The pilot of a cleaning drone watches the panels through a small camera that looks forward and 40° down, and this piece holds it under a landing lamp in the nose, in wind and spray. The lamp's flat underside is 70 mm wide and 34 mm from front to back, with two M3 threads 22 mm either side of its centre; the camera weighs 35 g, is 44 mm wide, 26 long and 20 high, and has two M3 threads in its top, 34 mm apart and 10 mm ahead of its rear edge. One is needed per machine, 100 a year.

The load is only 35 g, so stiffness and the angle matter more than strength. A strip of 2 mm 5052-H32, laser cut and bent once, fixes the 40° in the bend and needs no second piece.

The flat part is 56 mm wide and 25 mm long, enough for the two lamp screws at ±22 mm. It ends level with the lamp's front edge, where the bend begins, so the camera hangs in front of the lamp's underside and its screws stay within reach.

The sloping leg is 42 mm long. The camera's screws sit 18 mm below the bend, which leaves 8 mm between bend and camera body, and the leg covers the camera's top to 8 mm beyond its front edge. The two free corners are rounded at 16 mm. All holes are 3.4 mm for M3.

The part in CadQuery (millimetres):

```python
"""Camera bracket."""

import math
import cadquery as cq

CAMERA_W, CAMERA_SLOPE, CAMERA_LEG, CAMERA_T = 56, 40, 42, 2
LAMP_BAR = (70, 34, 21)
LAMP_SCREWS = 22


def sin(degrees):
    return math.sin(math.radians(degrees))


def cos(degrees):
    return math.cos(math.radians(degrees))


CAMERA_FLAT = (-LAMP_BAR[1] / 2, 8)


def leg(r, run=0):
    """A point (y, z) of the sloping leg, on its face at radius r from the bend's centre."""
    return (
        CAMERA_FLAT[0] - r * sin(CAMERA_SLOPE) - run * cos(CAMERA_SLOPE),
        -2 * CAMERA_T + r * cos(CAMERA_SLOPE) - run * sin(CAMERA_SLOPE),
    )


CAMERA_FACE = cq.Plane(
    origin=(0, *leg(2 * CAMERA_T)),
    xDir=(1, 0, 0),
    normal=(0, -sin(CAMERA_SLOPE), cos(CAMERA_SLOPE)),
)  # where its sloping leg begins
CAMERA_SCREWS, CAMERA_CORNER = [(way * 17, -18) for way in (1, -1)], 16

half = CAMERA_W / 2

# Sheet bent at a radius of one thickness.
part = (
    cq.Workplane("YZ")
    .moveTo(CAMERA_FLAT[1], 0)
    .lineTo(CAMERA_FLAT[0], 0)
    .tangentArcPoint(leg(2 * CAMERA_T), relative=False)
    .lineTo(*leg(2 * CAMERA_T, CAMERA_LEG))
    .lineTo(*leg(CAMERA_T, CAMERA_LEG))
    .lineTo(*leg(CAMERA_T))
    .tangentArcPoint((CAMERA_FLAT[0], -CAMERA_T), relative=False)
    .lineTo(CAMERA_FLAT[1], -CAMERA_T)
    .close()
    .extrude(half, both=True)
)
part = part.faces("<Y").edges("not |X").fillet(CAMERA_CORNER)

lamp_holes = (
    cq.Workplane("XY")
    .pushPoints([(way * LAMP_SCREWS, 0) for way in (1, -1)])
    .circle(3.4 / 2)
    .extrude(-CAMERA_T)
)
camera_holes = (
    cq.Workplane(CAMERA_FACE)
    .pushPoints(CAMERA_SCREWS)
    .circle(3.4 / 2)
    .extrude(-CAMERA_T)
)

result = part.cut(lamp_holes).cut(camera_holes)
```
